- Holds a suction cup ahead of a robot's wrist. Datum: wrist axis; distances run forward, and sideways from the middle.
- It lies on a flat block that ends 51 mm forward. The block has M3 threads at 30 and 43 mm, 11 mm each side.
- Wrist side plates rise above the block behind 23 mm.
- The cup's holder has an M12 x 1 threaded guide, upright at 65 mm. Two nuts, 19 mm across flats and 4.3 mm thick, clamp it from above and below, so its height can be set.
- The cup carries 5 N.
- Users may exchange this plate for one with another tool.
- 400 a year, each lifted at the far end of the arm.

The cup hangs 14 mm beyond the block's edge, so bending there is 5 × 14 = 70 N mm. In a plate 30 mm wide and 4 mm thick that is under 1 MPa.

The guide's nuts set the front. They measure 22 mm across corners, so a rounded end of 15 mm radius supports them fully with 4 mm to spare. The plate starts 25 mm forward, 2 mm clear of the side plates, and ends at 80 mm.

Laser cutting from 6061-T6 gives the outline, and there are only plain holes: 12.2 mm for the guide and four of 3.4 mm for the screws. With no threads or seats of its own, a plate for another tool is cheap to make, and four screws from above exchange it.

The model, in build123d:

```python
"""Tool plate."""

import math
from build123d import *

LEFT = -1
HIGH = (Align.CENTER, Align.CENTER, Align.MAX)


def polar(r, angle):
    return (r * math.cos(math.radians(angle)), r * math.sin(math.radians(angle)))


def handed(points, way):
    """Leaves the points as they are for LEFT; a way of 1 mirrors their second coordinate."""
    return [(p[0], -way * p[1], *p[2:]) for p in points]


CLEAR = {3: 3.4, 4: 4.5, 5: 5.5}
plate_t = 3
wrist_x = 12
wrist_out = wrist_x + plate_t
tool_t, tool_back, cup_at, guide_hole_d = 4, 25, 65, 12.2
tool_screws = [(s, x) for s in (30, 43) for x in (-11, 11)]


def on(points, z=0):
    return [Pos(p[0], p[1], z) for p in points]


def drill(places, d, depth):
    with Locations(*places):
        Cylinder(d / 2, depth, align=HIGH, mode=Mode.SUBTRACT)


def belt(circles, way=LEFT):
    """The outline that runs anticlockwise round circles (x, y, r); a negative r is a hollow."""
    circles = handed(circles, way)[::-way]
    lines = []
    for (x0, y0, r0), (x1, y1, r1) in zip(circles, circles[1:] + circles[:1]):
        out = math.degrees(math.atan2(y1 - y0, x1 - x0) - math.acos((r0 - r1) / math.hypot(x1 - x0, y1 - y0)))
        lines.append((Vector(x0, y0) + polar(r0, out), Vector(x1, y1) + polar(r1, out)))
    with BuildSketch() as outline:
        with BuildLine():
            for (start, end), (following, _) in zip(lines, lines[1:] + lines[:1]):
                Line(start, end)
                TangentArc(end, following, tangent=end - start)
        make_face()
    return outline.sketch


with BuildPart() as plate:
    extrude(belt([(tool_back + 1, 1 - wrist_out, 1), (cup_at, 0, wrist_out), (tool_back + 1, wrist_out - 1, 1)]), tool_t)
    drill(on(tool_screws, tool_t), CLEAR[3], tool_t)
    drill([Pos(cup_at, 0, tool_t)], guide_hole_d, tool_t)

result = plate.part
```
